The autopilot and the receiver's mast stand on a deck that lies on a drone's top plate. Leads come up through the plate, whose edges are sharp.

Datum: plate centre, u and v in the plate (mm).
- Plate: 2.5 thick, with openings 41 x 73 at (9, 5), 12 x 16 at (-17, -52) and 31 x 14 at (15, -48).
- Fixing: M3 threads below the plate at (±58.7, ±58.7).
- Nuts stand up from the plate at (±41.4, ±64.7) and (±64.7, ±41.4).
- Autopilot carrier: 44 x 94, centred at (-35, 9), stuck on with foam tape.
- Mast foot: four M3 screws on a 19 square round (43, -44), put in from below. The plate has no holes there. Mast moment 0.4 N·m.
- Loose leads need places to be tied.
- Three decks a year.

A flat sheet would carry the autopilot, but it would leave the leads rubbing on the plate's edges. The deck therefore has lips that drop through the plate's three openings to its full 2.5 mm depth. They are 1.2 mm thick with 0.3 mm of play, and they also locate the deck.

The deck is 130 x 124 mm and 3 mm thick. Small lobes at the corners reach the fixing screws, and 9 mm cut-outs clear the frame's nuts. The mast's screws are countersunk from below so that the deck still lies flat. At 0.4 N·m over 19 mm a pair of them pulls only about 21 N. Four pairs of small slots and a longer one are there for tying leads. The plate is solid there, so every tie runs under the deck. Beneath a flat underside a 4.8 mm tie would lift the deck by its own thickness, about 1.2 mm, and draw the lips up from the plate's lower edge. The underside therefore has grooves 5.5 mm wide and 1.5 mm deep, along u between the two slots of each pair, and from the longer slot, at u = -50, to the deck's edge at v = -62. They leave 1.5 mm of the deck above them. The ties are laid in before the deck is screwed down, as it is hard to push one round into a groove afterwards.

Lips, countersinks and grooves are all on the underside, so it is printed in PETG lying on its top face and needs no support.

The part in build123d (millimetres):

```python
"""Deck."""

from math import atan2, cos, degrees, hypot, radians, sin
from build123d import *

BODY_TURN = 45
ARM_TURNS = (0, 90, 180, 270)
M3_CLEAR = 3.4
LEAD_IN = 0.5
PLATE_T = 2.5
WINDOW_AT, WINDOW_SIZE, WINDOW_R = (9, 5), (38, 70), 5
DECK_SLOTS = [((-17, -52), (9, 13), 1), ((15, -48), (28, 11), 5)]  # centre, size, corner
DECK_LIP = 1.2
SOCKET_R = 109
SOCKET_BOLT_X, SOCKET_BOLT_Y = (-5.5, -34), 16.5
DECK_SCREW_X = -26
DECK_SIZE, DECK_T, DECK_R = (130, 124), 3, 4
TIE_SLOTS = [(37, 44), (57, 44), *[(u, v) for u in (37, 61) for v in (-10, 8, 26)]]
STRAP_SLOT = ((-43, -47), 20, 5)
TIE_GROOVES = [((47, 44), (20, 5.5)), *[((49, v), (24, 5.5)) for v in (-10, 8, 26)], ((-50, -55), (5.5, 16))]  # centre, size; the last runs out at the deck's edge
TIE_GROOVE_H = 1.5  # a 4.8 mm tie is about 1.2 thick
MAST_AT = (43, -44)
MAST_SCREWS = 19
SIGNS = (1, -1)


def polar(r, angle):
    return r * cos(radians(angle)), r * sin(radians(angle))


def grid(size, at=(0, 0)):
    return [(at[0] + a * size[0] / 2, at[1] + b * size[1] / 2) for a in SIGNS for b in SIGNS]


def rod(d, start, way, length, mode=Mode.ADD):
    add(Solid.make_cylinder(d / 2, length, Plane(start, z_dir=way)), mode=mode)


SOCKET_BOLTS = [[polar(hypot(SOCKET_R + x, SOCKET_BOLT_Y), a - BODY_TURN + s * degrees(atan2(SOCKET_BOLT_Y, SOCKET_R + x))) for a in ARM_TURNS for s in SIGNS] for x in SOCKET_BOLT_X]
DECK_SCREWS = [polar(SOCKET_R + DECK_SCREW_X, a - BODY_TURN) for a in ARM_TURNS]


def deck_openings(grow=0):
    with BuildSketch() as sketch:
        for at, (length, width), corner in [(WINDOW_AT, WINDOW_SIZE, WINDOW_R), *DECK_SLOTS]:
            with Locations(at):
                RectangleRounded(length + 2 * grow, width + 2 * grow, corner + grow)
    return sketch.sketch


MAST_BOLTS = grid((MAST_SCREWS, MAST_SCREWS), MAST_AT)

with BuildPart() as deck:
    with BuildSketch():
        RectangleRounded(*DECK_SIZE, DECK_R)
        with Locations(*DECK_SCREWS):
            Circle(5.5)
        with Locations(*SOCKET_BOLTS[1]):
            Circle(4.5, mode=Mode.SUBTRACT)
        with Locations(*TIE_SLOTS):
            Rectangle(2.5, 5, mode=Mode.SUBTRACT)
        with Locations(STRAP_SLOT[0]):
            RectangleRounded(*STRAP_SLOT[1:], 1, mode=Mode.SUBTRACT)
    extrude(amount=DECK_T)
    extrude(deck_openings(DECK_LIP), -PLATE_T)
    extrude(deck_openings(), DECK_T, both=True, mode=Mode.SUBTRACT)
    chamfer([e for wire in faces().sort_by(Axis.Z)[-1].inner_wires() if wire.length > 30 for e in wire.edges()], LEAD_IN)
    with Locations(*DECK_SCREWS):
        Hole(M3_CLEAR / 2)
    for u, v in MAST_BOLTS:
        rod(M3_CLEAR, (u, v, 0), (0, 0, 1), DECK_T, Mode.SUBTRACT)
        add(Solid.make_cone(3.45, M3_CLEAR / 2, 3.45 - M3_CLEAR / 2, Plane((u, v, 0))), mode=Mode.SUBTRACT)
    for (u, v), (length, width) in TIE_GROOVES:  # the ties run under the deck without lifting it
        add(Solid.make_box(length, width, TIE_GROOVE_H, Plane((u - length / 2, v - width / 2, 0))), mode=Mode.SUBTRACT)

result = deck.part
```
